At each end of a robot's first-axis travel, a steel blade swings against a steel stop face, and a buffer between them must soften the contact. The face is 10 mm high and the blade's flat covers it from 49 to 59 mm from the axis, from 1 mm above its foot upward. Blade and face are parallel on contact, 3 mm apart. The drive presses with up to 73 N m, which is 1.35 kN at 54 mm radius. Grease traces and workshop dust are present. Each arm takes two buffers, so 300 are needed a year.

The contact is flat and the gap is set at 3 mm, so a plain flat pad will do. It is laser-cut from 3 mm urethane rubber sheet, which needs no mould for 300 pieces a year.

The pad is 12 mm long, 1 mm more than the blade's flat at each end, and 9.5 mm high, so it stays 0.5 mm below the top of its face. Blade and pad overlap over about 10 × 8.5 mm, and full drive force gives 1,350 / 85 = 16 MPa. That calls for a hard urethane; a soft rubber would be squeezed out of the gap.

The corners have a 1 mm radius. The pad is bonded to the stop face, so it needs no holes, which would cost bearing area. Both ends of travel use the same piece.

The model, in CadQuery:

```python
"""J1 stop pad, drawn lying flat and centred on the origin. Its bonded side is z = 0; x runs along the stop face, away from the robot's axis,
and y up it. In place, its middle is 54 mm from the axis and its lower edge stands on the foot of the face."""

import cadquery as cq

STOP_PIN = {"J1": (12, 20), "J2": (12, 40), "J3": (8, 28)}  # diameter and length; J1's is the round shank that carries the blade
STOP_DEPTH, STOP_PAD = {"J1": 10, "J2": 14, "J3": 12}, {"J1": 3, "J2": 4, "J3": 4}

J1_PAD = (STOP_PIN["J1"][0], STOP_DEPTH["J1"] - 0.5, STOP_PAD["J1"])

result = cq.Workplane("XY").box(*J1_PAD, centered=(True, True, False)).edges("|Z").fillet(1)
```
